- Gives a truck's thin plastic front cover a fixing point at its lower left edge, with nothing showing on the cover's outside.
- Datum: the axis of an M5 screw that comes square through the steel side panel from outside; the panel's inner face is depth 0.
- The cover is 4 mm ABS. Its inside curves in both directions and is supplied as a surface. At the screw's height it lies about 13 ahead of the axis at depth 0, and about 49 ahead at depth 20.
- The part stays on the cover when the cover is taken off for service, so the thread must last.
- Load: a share of the 5 kg cover, and the pull of removing it.
- 200 a year, in this shape only.

The front of the block has to match a doubly curved surface, and only 200 a year share this shape. Printing in PA12 powder gives the curve without a tool.

The block is 20 mm deep from the panel inward and 36 mm high. Its front follows the cover's inside with a 0.2 mm gap for glue, so the whole curved face is bonded and no screw passes through the cover. Because the cover bends away, the block grows longer toward its inner side. Its flat back is 8 mm behind the screw's axis.

Nylon threads would wear with repeated service. A 6.4 mm hole, 10 mm deep, takes a knurled M5 insert 8 mm long, sunk in hot. That leaves 4.8 mm of nylon behind the hole and about 10 mm ahead of it.

The usual M5 inserts want 6.4 mm. A 6 mm hole would be about 0.4 mm too narrow: their lead end couldn't enter cold to hold them square. If the chosen insert's maker gives another size, the hole must be changed to it before the block is printed.

The part in CadQuery (millimetres):

```python
"""Left lower block. Bonded inside the cover's cheek; takes a screw from the side panel.
Drawn at its place in the truck: the screw's axis meets the panel's inner face at x = -445, y = -1174, z = 730. Depth runs toward +x, ahead is -y, and z is up."""

import math
import cadquery as cq

LENGTH = 2264
REACH = 600
LEFT, RIGHT = SIDES = (-1, 1)
FORK_L = 1220
FORK_FACE = 220
FORK_END = FORK_FACE + FORK_L
FRONT_Y = FORK_END - REACH - LENGTH
BODY_X = 448
PANEL_T = 3
PANEL_X = BODY_X - PANEL_T
COVER_ROWS = [(-1240, 200, 0, 242, 92, 110), (-1229, 335, 0, 249, 95, 120), (-1205, 640, 0, 265, 100, 116), (-1176, 1000, 0, 288, 104, 118), (-1165, 1120, 5, 300, 98, 112),
              (-1157, 1195, 14, 305, 82, 95), (-1143, 1285, 22, 308, 64, 73), (-1116, 1362, 36, 310, 53, 62), (-1086, 1399, 55, 310, 49, 60),
              (-1050, 1415, 74, 310, 44, 55), (-975, 1424, 90, 310, 43, 56)]
COVER_X = PANEL_X - 1
COVER_T = 4
BLOCK_W, BLOCK_H, BLOCK_BACK, COVER_SCREWS = 20, 36, 8, [(-1174, 730), (-1152, 1000)]
INSERT_D, INSERT_L, GLUE = 6.4, 8, 0.2  # INSERT_D: the hole for a knurled M5 insert


def sin(a):
    return math.sin(math.radians(a))


def cos(a):
    return math.cos(math.radians(a))


def eased(rows, count):
    """Rows at even steps, on curves that pass through the given ones and never overshoot them."""
    steps = [math.dist(a[:2], b[:2]) + 2 * (b[2] - a[2]) for a, b in zip(rows, rows[1:])]
    rates = [[(v - u) / h for u, v in zip(a, b)] for a, b, h in zip(rows, rows[1:], steps)]
    slopes = [rates[0], *([2 * p * q / (p + q) if p * q > 0 else 0 for p, q in zip(a, b)] for a, b in zip(rates, rates[1:])), rates[-1]]
    out = []
    for i in range(count):
        s, k = i * sum(steps) / (count - 1), 0
        while k < len(steps) - 1 and s > steps[k]:
            s, k = s - steps[k], k + 1
        t, h = s / steps[k], steps[k]
        out.append([(1 + 2 * t) * (1 - t) ** 2 * a + t * (1 - t) ** 2 * h * p + t * t * (3 - 2 * t) * b + t * t * (t - 1) * h * q
                    for a, b, p, q in zip(rows[k], rows[k + 1], slopes[k], slopes[k + 1])])
    return out


def cover_curves(row, depth):
    """Left cheek, middle facet and right cheek of one row, so deep under the outer skin."""
    y, z, lean, crease_x, crease_h, crown_h = row

    def place(p, s):
        return cq.Vector(s * p.x, y - p.y * cos(lean), z + p.y * sin(lean))

    cheek = cq.Edge.makeBezier([
        cq.Vector(crease_x, crease_h, 0),
        cq.Vector(crease_x + 0.55 * (COVER_X - crease_x), 0.76 * crease_h, 0),
        cq.Vector(COVER_X - 14, 0.6 * crease_h, 0),
        cq.Vector(COVER_X + 10, -0.25 * crease_h, 0),
    ])
    points = [cheek.positionAt(k / 8) + cheek.tangentAt(k / 8).cross(cq.Vector(0, 0, 1)) * depth for k in range(9)]
    left, right = (cq.Edge.makeSpline([place(p, s) for p in points], parameters=list(range(9))) for s in SIDES)
    crown = place(cq.Vector(0, crown_h - depth, 0), 1)
    return [left, cq.Edge.makeThreePointArc(left.startPoint(), crown, right.startPoint()), right]


def cover_skin(outer):
    """A thick slab of the untrimmed cover, from a depth under its outer skin."""
    wires = []
    for row in eased(COVER_ROWS, 28):
        top = cover_curves(row, outer)
        ends = [cq.Vector(s * (COVER_X + 12), row[0] + 45 * cos(row[2]), row[1] - 45 * sin(row[2])) for s in SIDES]
        wires.append(cq.Wire.assembleEdges([
            *top,
            cq.Edge.makeLine(*ends),
            cq.Edge.makeLine(top[0].endPoint(), ends[0]),
            cq.Edge.makeLine(top[2].endPoint(), ends[1]),
        ]))
    return cq.Solid.makeLoft(wires)


y, z = COVER_SCREWS[0]
insert_hole = (
    cq.Workplane("YZ", origin=(LEFT * PANEL_X, y, z))
    .circle(INSERT_D / 2)
    .extrude(INSERT_L + 2)
)
lug = (
    cq.Workplane("XY", origin=(LEFT * PANEL_X, FRONT_Y, z - BLOCK_H / 2))
    .box(BLOCK_W, y + BLOCK_BACK - FRONT_Y, BLOCK_H, centered=False)
    .intersect(cq.Workplane(obj=cover_skin(COVER_T + GLUE)))
    .cut(insert_hole)
)

result = lug
```
